A cleaning robot's depth camera and removable front panel need a firm frame just behind its thin front skin. Design that frame.

Datum: plane P, where two spacers from the electronics panel end; x from the centre line, z above the floor, in mm.
1. Spacers: M5, at (±168, 605).
2. Cover plate above: underside at z 887, M5 screws at x ±60 and ±120, 14 behind P.
3. Camera: 90 wide, 25 high and 25 deep, tilted down 25°, centred at z 734 and reaching through P. Its ears take M4 at (±54, 734).
4. Front panel: M5 at (±168, 492) and (±168, 680), screwed on through the skin, whose inside is there 12 ahead of P.
5. The skin's inside lies 9 to 15 ahead of P.
6. Hands reach the electronics through a skin opening, x ±150, z 505 to 672. A lamp's lead passes back at z 772.
7. 200 a year; damp air.

All the fixing points lie close to one plane, so a single 3 mm sheet of S235 does the job, laser-cut, folded once and powder-coated. It stands on the spacers' ends and fills only 3 of the 9 to 15 mm in front of them.

The top edge folds back by 30 mm under the cover plate and takes its four screws. With the two spacers below, the camera's aim is held at both levels.

Three openings are cut. The lower one, 290 mm wide from z 515 to 680, lets hands through to the electronics. Its edges stand inside the skin's opening, by 5 mm at each side and 10 mm at the bottom, so hands meet them, and the laser leaves them sharp. They are rounded by 0.5 mm on both faces before coating, which also runs thin on a sharp edge. The upper one, from 760 to 850, passes the lamp's lead. Between them a slot of 92 × 36 mm clears the tilted camera, which is 33 mm high at that angle. Clinched standoffs 12 mm long meet the skin's inside and take the front panel's screws; riveted bushes give threads for camera and cover plate.

CAD program (FreeCAD, mm):

```python
"""Sensor upright. Plane P is y = -309, and ahead of it is toward -y."""

import FreeCAD as App
import Part
from FreeCAD import Vector

SKIN = 3
BODY_X = 276
BODY_FRONT = -327
VISOR_Z = 772
WINDOW_Z = 723
CAMERA_Z = WINDOW_Z + 11
PANEL_X, PANEL_Z = 178, (482, 690)
PANEL_SCREWS = [(x, z) for x in (10 - PANEL_X, PANEL_X - 10) for z in (PANEL_Z[0] + 10, PANEL_Z[1] - 10)]
FRAME_T = 3
FRAME_FLANGE = 35
HAND_EDGE_R = 0.5  # on the opening that hands reach through, before coating
WALL_TOP = 887
WALL_SCREW_X = 244
UPRIGHT_Y, UPRIGHT_X, UPRIGHT_BOTTOM, UPRIGHT_POSTS = -312, 184, 470, [(-168, 605), (168, 605)]
CLEAT_REACH = BODY_X - SKIN - WALL_SCREW_X
CLEAT_X = 120
UPRIGHT_SCREW_X, UPRIGHT_SCREW_Y = 60, BODY_FRONT + SKIN + CLEAT_REACH
CLEAR = {3: 3.4, 4: 4.5, 5: 5.5, 6: 6.6, 8: 9}  # ISO 273 medium
RIVET_BUSH = {4: (7, 9.5, 3.8), 5: (8.4, 11, 4.4), 6: (9.7, 12.5, 5.7)}  # hole, body, its height
CASES = {"computer": (170, 84, 50), "wheel drive": (130, 86, 35), "brush driver": (70, 86, 35), "contactor": (52, 44, 40),
         "fuse": (50, 26, 40), "lidar": (50, 50, 40), "pump": (150, 60, 62), "valve": (60, 30, 36), "camera": (90, 25, 25)}
EAR = 9
Y = Vector(0, 1, 0)
Z = Vector(0, 0, 1)
SIDES = (-1, 1)


def level(z, points):
    """Points in x and y, at height z."""
    return [Vector(x, y, z) for x, y in points]


def across(y, points):
    """Points in x and z, at depth y."""
    return [Vector(x, y, z) for x, z in points]


def pad(x0, x1, z0, z1, radius=0):
    """A block as thick as the sheet, with rounded corners."""
    block = Part.makeBox(x1 - x0, FRAME_T, z1 - z0, Vector(x0, UPRIGHT_Y, z0))
    if radius:
        block = block.makeFillet(radius, [e for e in block.Edges if e.BoundBox.YLength > FRAME_T / 2])
    return block


def holes(points, direction, diameter, depth):
    return [Part.makeCylinder(diameter / 2, depth, point, direction) for point in points]


def flange(middle, out, up, width, height, t):
    """A square bend on a plate's edge, of inner radius t. middle lies on the edge, on the face that the flange rises from."""
    side, r = out.cross(up), t
    start = middle - side * (width / 2)

    def at(u, v):
        return start + out * u + up * v

    c = 0.5 ** 0.5
    section = Part.Wire([
        Part.Arc(at(0, 0), at(r * c, r - r * c), at(r, r)).toShape(),
        Part.LineSegment(at(r, r), at(r, height)).toShape(),
        Part.LineSegment(at(r, height), at(r + t, height)).toShape(),
        Part.LineSegment(at(r + t, height), at(r + t, r)).toShape(),
        Part.Arc(at(r + t, r), at((r + t) * c, r - (r + t) * c), at(0, -t)).toShape(),
        Part.LineSegment(at(0, -t), at(0, 0)).toShape(),
    ])
    return Part.Face(section).extrude(side * width)


def ear_holes(unit, at=(0, 0)):
    return [(at[0] + s * (CASES[unit][0] / 2 + EAR), at[1]) for s in SIDES]


BUSH_HOLE = {size: hole for size, (hole, _, _) in RIVET_BUSH.items()}
UPRIGHT_BUSHES = [(s * x, UPRIGHT_SCREW_Y) for s in SIDES for x in (UPRIGHT_SCREW_X, CLEAT_X)]

top = WALL_TOP - 2 * FRAME_T
length, width, _ = CASES["camera"]

upright = pad(-UPRIGHT_X, UPRIGHT_X, UPRIGHT_BOTTOM, top)
upright = upright.fuse(flange(Vector(0, UPRIGHT_Y + FRAME_T, top), Z, Y, 2 * UPRIGHT_X, FRAME_FLANGE - 5, FRAME_T))
upright = upright.removeSplitter()
upright = upright.cut(pad(-145, 145, 515, 680, 15))

# The opening's edges on both faces of the sheet
hand_edges = [e for e in upright.Edges
              if abs(e.CenterOfMass.x) < 146 and 514 < e.CenterOfMass.z < 681
              and min(abs(e.CenterOfMass.y - y) for y in (UPRIGHT_Y, UPRIGHT_Y + FRAME_T)) < 0.01]
upright = upright.makeFillet(HAND_EDGE_R, hand_edges)

cuts = [
    pad(-145, 145, VISOR_Z - 12, 850, 15),
    pad(-length / 2 - 1, length / 2 + 1, CAMERA_Z - width / 2 - 5.5, CAMERA_Z + width / 2 + 5.5, 2),
]
cuts += holes(across(UPRIGHT_Y, ear_holes("camera", (0, CAMERA_Z))), Y, BUSH_HOLE[4], FRAME_T)
cuts += holes(across(UPRIGHT_Y, PANEL_SCREWS), Y, 7.1, FRAME_T)
cuts += holes(across(UPRIGHT_Y, UPRIGHT_POSTS), Y, CLEAR[5], FRAME_T)
cuts += holes(level(WALL_TOP - FRAME_T, UPRIGHT_BUSHES), Z, BUSH_HOLE[5], FRAME_T)

result = upright.cut(cuts)
Part.show(result)
```
